A reducer hangs on a cart's axle and would spin round it if nothing held its case. Design the link from the case to a pin on the frame.

The case offers a flat round pad of 111 mm diameter, with four M10 threads on a 90 mm circle at 45° to the axes. The pad's centre is the origin. The frame's pin passes through a bought rubber bush, 40 mm outside and 40 mm long, which has to be pressed in. Its centre is at x = 275, y = -55 mm, and the bush's mid-plane is 10 mm out from the pad's face.

With the drive's peak torque and the motor's weight, the pin pushes with up to 2.7 kN, nearly square to the line from the origin, and this reverses at every start and stop. Nothing may work loose. Hands and slings come near it during assembly. Yearly: 120.

Pad and bush share a plane if the link is a flat 20 mm plate, so it needs no bend or weld. It is cut by laser from S235. The outline wraps a 62 mm radius round the pad and 36 mm round the bush, joined by straight flanks. Even through the screw holes the bending stress stays under 20 MPa.

The fixing is the harder part. With 280 mm of lever, 2.7 kN turns the pad joint with 760 N m. Four M10 screws at about 25 kN each hold some 675 N m by friction, which is not enough for a load that reverses.

Two 8 mm dowels, 90 mm apart, back them up. Even alone they would see about 170 MPa in shear. Both must fit tightly, so their holes are drilled and reamed through arm and case together.

The bush's bore is reamed to 40 mm with a 1 mm lead-in, and the outer edges are broken 0.4 mm.

The part in build123d (millimetres):

```python
"""Torque arm. The origin lies on the pad's axis, which is also the input shaft's. z points into the case: the pad's face is at z = 20, and the bush is pressed in from z = 0."""

import math
from build123d import *

EDGE_BREAK = 0.4
LEAD_IN = 1
CENTRES = (113, 76, 56)  # axle to third shaft, to second shaft, to input shaft
SHAFT_X = [sum(CENTRES[:n]) for n in range(4)]
PAD_BOLTS = 90
DOWEL_D = 8
ARM_T, ARM_R, ARM_EYE, ARM_EYE_R, BUSH = 20, 58, (520, -55), 36, (16, 40, 40)
CLEAR = {3: 3.4, 4: 4.5, 5: 5.5, 6: 6.6, 8: 9, 10: 11, 12: 13.5, 16: 17}


def polar(r, angle, x=0):
    return x + r * math.cos(math.radians(angle)), r * math.sin(math.radians(angle))


PAD_HOLES = [polar(PAD_BOLTS / 2, 45 + 90 * n) for n in range(4)]
ARM_DOWELS = [polar(PAD_BOLTS / 2, s * 90) for s in (-1, 1)]


def rims(builder, *circles):
    """The circular edges with these (diameter, z)."""
    return [e for e in builder.edges().filter_by(GeomType.CIRCLE) if any(abs(2 * e.radius - d) < 0.005 and abs(e.arc_center.Z - z) < 0.005 for d, z in circles)]


def end_edges(builder, axis):
    """The outlines of the first and the last face along an axis."""
    faces = builder.faces().filter_by(axis).sort_by(axis)
    return faces[0].outer_wire().edges() + faces[-1].outer_wire().edges()


def belt(r1, r2, apart):
    """Two circles, at the origin and on +x, and what lies between them."""
    angle = math.degrees(math.acos((r1 - r2) / apart))
    with BuildSketch() as outline:
        with BuildLine():
            tail = ThreePointArc(polar(r1, angle), (-r1, 0), polar(r1, -angle))
            nose = ThreePointArc(polar(r2, -angle, apart), (apart + r2, 0), polar(r2, angle, apart))
            Line(tail @ 1, nose @ 0)
            Line(nose @ 1, tail @ 0)
        make_face()
    return outline.sketch


dx, dy = ARM_EYE[0] - SHAFT_X[3], ARM_EYE[1]
with BuildPart() as arm:
    with BuildSketch():
        with Locations(Rot(0, 0, math.degrees(math.atan2(dy, dx)))):
            add(belt(ARM_R + 4, ARM_EYE_R, math.hypot(dx, dy)))
    extrude(amount=ARM_T)
    chamfer(end_edges(arm, Axis.Z), EDGE_BREAK)
    with Locations(*PAD_HOLES):
        Hole(CLEAR[10] / 2)
    with Locations(*ARM_DOWELS):  # both dowels carry torque, so they are reamed with the arm screwed on its outer case; the two stay a pair
        Hole(DOWEL_D / 2)
    with Locations((dx, dy)):
        Hole(BUSH[1] / 2)
    chamfer(rims(arm, (BUSH[1], 0)), LEAD_IN)

result = arm.part
```
